Design the sprung front shield of a round floor robot, 5.3 kg at 0.3 m/s, which moves 4 mm back in a knock of 0.24 J. From the robot's centre on the floor (x forward, y left, z up), it wraps the front half of a body, between z 24 and 95. The body has a radius of 166.8 mm at its deck, z 88.5 to 91.5, and of 167.5 mm behind x 10; a cover of 159 mm radius lies on the deck. Elsewhere the body's wall has a radius of 162 mm, and is cut down to z 36 within 34 degrees of the nose. Strips below hold it by eight 2.2 mm screws, 169.3 mm from the point x 3, at 85, 61, 37, 10, −10, −29.5, −60 and −85 degrees. Light barriers with slots 3.6 mm wide open forward at x 140.5, y ±68, z 49 to 59, and must be blocked when it moves. These must see out: a lidar at x 133, z 63 to 72, to 100 degrees each side; cameras at y 0 and ±20, z 49; a sensor on the right, x 14 to 53, z 40 to 63. A side brush turns at x 113, y −112, below z 44; the end of its gear case stands over it, 9.4 mm in radius round the same axis, up to z 60. 200,000 a year.

A half ring that is cut by so many openings still has to spring back from knocks, so it is PC-ABS, about 3 mm thick. It is drawn forward from the mould; side cores form the lower edge, the top lip and the right-hand window.

The ring is centred 3 mm ahead of the body, which gives room for the 4 mm stroke. A slot some 15 mm high runs round from x 92 for the lidar. The nose is flattened in front of the cameras, with an opening of 52 × 17 mm, and a flared notch that reaches up to z 46 clears the side brush.

Two flags reach back to x 141, just short of the light barriers, and enter them by 3.5 mm at full stroke. They taper to 1.3 mm, which leaves 1 mm on each side in the slot. The screw bosses run forward into the wall, so that the core can leave them. A thicker lip at the foot takes the first touch.

The model, in FreeCAD:

```python
"""Bumper."""

import FreeCAD as App
import Part
from FreeCAD import Vector
from math import acos, cos, radians, sin, tan

DRAFT, TALL = 1, 0.6  # degrees: usual, and on tall walls, which lean so much
WALL = 3
SMALL_PILOT = 1.75
BUMPER_X = 3
BUMPER_R = 172.5
LIP_R = 175.5
BUMPER_Z = 25.5
BUMPER_TOP = 95
SLOT_X, SLOT_Z, SLOT_TOP = 92, 63, 78.5
NOSE, NOSE_INSIDE = [(172.9, 36.5), (168.8, SLOT_Z)], [(170.4, 34.3), (165.6, 66)]  # x, z of the flat under the slot
NOTCH_ANGLE, NOTCH_TOP = -45.6, 45.8
SIDE_WINDOW = [(11.4, 34, 4), (53, 34, 4), (59.4, 50, 6), (59.4, 68.7, 4), (11.4, 68.7, 4)]
CAMERA_WINDOW = (-26, 26, 40.5, 57.5)
STRIP_R, STRIP_Z, STRIP_TOP, STRIP_SEAT, STRIP_SCREW_R = (163, 174), 24.2, 26, 27.8, 169.3
STRIPS = {"front": (-25.2, 39.8, [-10, 10, 37]), "left": (41.4, 89, [61, 85]), "right": (-89, -57, [-60, -85]), "short": (-34.5, -26.8, [-29.5])}
BUMPER_LUGS = [-26, 40.6]
VANE_Y, VANE_Z, VANE_END = 68, 54, 141
RELIEF_Y, RELIEF_DEPTH = (-123.5, -113.5), 1  # inside the bumper, where it would meet the side brush's gear case before its stops
SIDE_AT = (113, -112)

UP = Vector(0, 0, 1)


def outline(corners, z=0, inset=0):
    """A polygon; a third number rounds that corner. The inset moves every side inwards."""
    points = [Vector(c[0], c[1], z) for c in corners]
    ends = []
    for k, p in enumerate(points):
        u = (points[k - 1] - p).normalize()
        v = (points[(k + 1) % len(points)] - p).normalize()
        middle = (u + v).normalize()
        half = u.getAngle(v) / 2
        r = corners[k][2] if len(corners[k]) > 2 else 0
        p = p + middle * (inset / sin(half))
        if r:
            r -= inset
            run = r / tan(half)
            ends.append((p + u * run, p + middle * (r / sin(half) - r), p + v * run))
        else:
            ends.append((p, None, p))
    edges = []
    for k, (start, middle, end) in enumerate(ends):
        if middle:
            edges.append(Part.Arc(start, middle, end).toShape())
        edges.append(Part.LineSegment(end, ends[(k + 1) % len(ends)][0]).toShape())
    return Part.Wire(edges)


def rect(x0, x1, y0, y1, r=0):
    return [(x0, y0, r), (x1, y0, r), (x1, y1, r), (x0, y1, r)]


def polar(r, angle, about=(0, 0)):
    return about[0] + r * cos(radians(angle)), about[1] + r * sin(radians(angle))


UPRIGHT = App.Rotation(Vector(1, 0, 0), 90)  # x, y to x, z
FACING_X = App.Rotation(Vector(1, 1, 1), 120)  # x, y to y, z
PLANES = {"y": (App.Placement(Vector(), UPRIGHT), -1), "x": (App.Placement(Vector(), FACING_X), 1)}


def pad(corners, start, end, draft=DRAFT, on="x"):
    """Extrudes from one level to another, narrowing by the draft."""
    plane, sense = PLANES[on] if isinstance(on, str) else (on, 1)
    base = outline(corners, sense * start)
    if draft:
        far = outline(corners, sense * end, abs(end - start) * tan(radians(draft)))
        solid = Part.makeLoft([base, far], True, True)
    else:
        solid = Part.Face(base).extrude(Vector(0, 0, sense * (end - start)))
    solid.Placement = plane
    return solid


def disc(d, start, end, x=BUMPER_X, y=0):
    """An upright cylinder, with its seam at the back."""
    solid = Part.makeCylinder(d / 2, end - start, Vector(x, y, start))
    solid.rotate(Vector(x, y, start), UP, 180)
    return solid


def turn(profile, x=BUMPER_X):
    """Revolves a profile of (radius, z) about an upright axis, with its seam at the back."""
    face = Part.Face(outline(profile))
    face.Placement = App.Placement(Vector(x, 0, 0), App.Rotation(UP, 180) * UPRIGHT)
    return face.revolve(Vector(x, 0, 0), UP, 360)


NOTCH_PLANE = App.Placement(Vector(BUMPER_X, 0, 0), App.Rotation(UP, NOTCH_ANGLE) * FACING_X)
STRIP_SCREWS = [polar(STRIP_SCREW_R, a, (BUMPER_X, 0)) for strip in STRIPS.values() for a in strip[2]]


def notch(grow=0):
    return [(-33 - grow, 21.5), (33 + grow, 21.5), (17 + grow * 0.5, NOTCH_TOP + grow, 3 + grow), (-17 - grow * 0.5, NOTCH_TOP + grow, 3 + grow)]


def bumper_room():
    (x0, z0), (x1, z1) = NOSE_INSIDE
    profile = [(0, 20), (BUMPER_R - WALL + 0.1, 20), (BUMPER_R - WALL - 1.2, 92.3), (160.5, 93.2), (160.5, BUMPER_TOP), (0, BUMPER_TOP)]
    relief = turn(profile, BUMPER_X + RELIEF_DEPTH)
    relief = relief.common(pad(rect(*RELIEF_Y, NOTCH_TOP - 2, SLOT_Z + 3), SIDE_AT[0], BUMPER_R))
    room = turn(profile).fuse(relief)
    room = room.cut(pad([(x0, z0), (185, z0 - 0.2), (185, z1), (x1, z1)], -70, 70, 0, "y"))
    return room.fuse(pad(rect(-BUMPER_R + WALL - 0.2, BUMPER_R - WALL + 0.2, 20, 31), BUMPER_X - 6, BUMPER_X))


(x0, z0), (x1, z1) = NOSE
bumper = turn([(0, BUMPER_Z), (LIP_R, BUMPER_Z), (LIP_R, 29, 0.8), (BUMPER_R, 30), (BUMPER_R - 1.2, BUMPER_TOP, 2.5), (0, BUMPER_TOP)])
rim = pad(notch(12), 168, 175, 52, NOTCH_PLANE).common(disc(2 * LIP_R - 2, BUMPER_Z + 1, 70))
bumper = bumper.fuse(rim)
bumper = bumper.cut(pad([(x0, z0), (185, z0 - 0.3), (185, z1 + 1), (x1 - 0.15, z1 + 1)], -70, 70, 0, "y"))
bumper = bumper.cut(bumper_room())
bumper = bumper.common(pad([(-1.6, 20), (190, 20), (190, BUMPER_TOP), (BUMPER_X, BUMPER_TOP, 5), (BUMPER_X, 30.5), (-1.6, 29.5)], -180, 180, 0, "y"))

added = []
for x, y in STRIP_SCREWS:  # each boss runs forward into the wall, so that the core can leave it
    run = BUMPER_X + (171.3**2 - (abs(y) - 2.4) ** 2) ** 0.5
    boss = pad(rect(y - 2.5, y + 2.5, STRIP_SEAT, 34), run, x - 2.4, TALL)
    added.append(boss.common(disc(2 * 171.3, 20, 40)))
for y in (VANE_Y, -VANE_Y):
    added.append(pad(rect(y - 1, y + 1, VANE_Z - 3, VANE_Z + 3), 159.8, VANE_END))
bumper = bumper.multiFuse(added)

# the slot widens towards the front
r = (SLOT_TOP - SLOT_Z) / 2
r0, r1 = r - 0.5, r + 0.4
back, front = Vector(SLOT_X + r, -180, SLOT_Z + r), Vector(190, -180, SLOT_Z + r)
lean = acos((r0 - r1) / (front.x - back.x))
above, below = Vector(cos(lean), 0, sin(lean)), Vector(cos(lean), 0, -sin(lean))
slot = Part.Wire([
    Part.Arc(back + above * r0, back - Vector(r0, 0, 0), back + below * r0).toShape(),
    Part.LineSegment(back + below * r0, front + below * r1).toShape(),
    Part.LineSegment(front + below * r1, front + above * r1).toShape(),
    Part.LineSegment(front + above * r1, back + above * r0).toShape(),
])
bumper = bumper.cut(Part.Face(slot).extrude(Vector(0, 360, 0)))

bumper = bumper.cut(pad(SIDE_WINDOW, -180, -150, 0, "y"))
bumper = bumper.cut(pad(rect(*CAMERA_WINDOW, 4), 160, 180, 0))
bumper = bumper.cut(pad(notch(), 160, 180, 0, NOTCH_PLANE))
bumper = bumper.cut(disc(2 * STRIP_R[1] + 0.4, 20, STRIP_TOP))
for x, y in STRIP_SCREWS:
    bumper = bumper.cut(disc(7.4, 20, STRIP_SEAT, x, y))
    bumper = bumper.cut(disc(SMALL_PILOT, STRIP_SEAT, 33.1, x, y))

lean_in = (STRIP_TOP - STRIP_Z) * tan(radians(DRAFT))
ring = turn([(STRIP_R[0], STRIP_TOP), (STRIP_R[0] + lean_in, STRIP_Z), (STRIP_R[1] - lean_in, STRIP_Z), (STRIP_R[1], STRIP_TOP)])
side = tan(radians(0.7))
lugs = []
for a in BUMPER_LUGS:
    plane = App.Placement(Vector(BUMPER_X, 0, 0), App.Rotation(UP, a))
    wedge = pad([(155, -155 * side), (180, -180 * side), (180, 180 * side), (155, 155 * side)], STRIP_TOP, STRIP_Z, DRAFT, plane)
    lugs.append(wedge.common(ring))
bumper = bumper.multiFuse(lugs)

result = bumper.removeSplitter()
Part.show(result)
```
